An engine-driven cooling fan, 457 mm across, needs a ring round its blade tips so that air doesn't spill back. The ring stands on the flat rear face of a 2 mm sheet-steel shroud, which I take as zero. The tips reach from 7 mm ahead of that face to 35 mm behind it.

At the back the ring carries a flat 2 mm flange for the fan guard, with the flange's front face at 46 mm. Shroud opening and flange will be cut to the bore you choose, and neither has to come off again.

The fan rocks with the engine on rubber mounts while the ring stays still. Keep 8 to 20 mm at the tips at rest. Someone may lean on the guard with 50 N. It sits in warm, damp air. We build 1,200 a year.

I start with the gap. A 480 mm bore leaves 11.5 mm round the 457 mm fan, which is above the 8 mm needed for rocking and well under the 20 at which air spills.

The ring is a plain hoop, so it needs no mould or press tool. A strip of 2 mm DC01, 46 mm wide, is cut, curved in the rolls and butt welded. The outside is then 484 mm. The width puts the guard flange where it is wanted and covers the blades to 11 mm past their rear edge.

Two millimetres matches the shroud and the flange, so the welds join equal thicknesses. The closed hoop is stiff enough for a 50 N push through the guard. It is coated after welding, since the heat would burn any coating at the joints.

The model, in FreeCAD:

```python
"""Fan ring."""

import FreeCAD as App
import Part
from FreeCAD import Vector

SKIN = 2
RING_BORE = 480
RING_L = 48

d = RING_BORE + 2 * SKIN
bore = RING_BORE
length = RING_L - SKIN

outer = Part.makeCylinder(d / 2, length)
inner = Part.makeCylinder(bore / 2, length + 2, Vector(0, 0, -1))

result = outer.cut(inner)
Part.show(result)
```
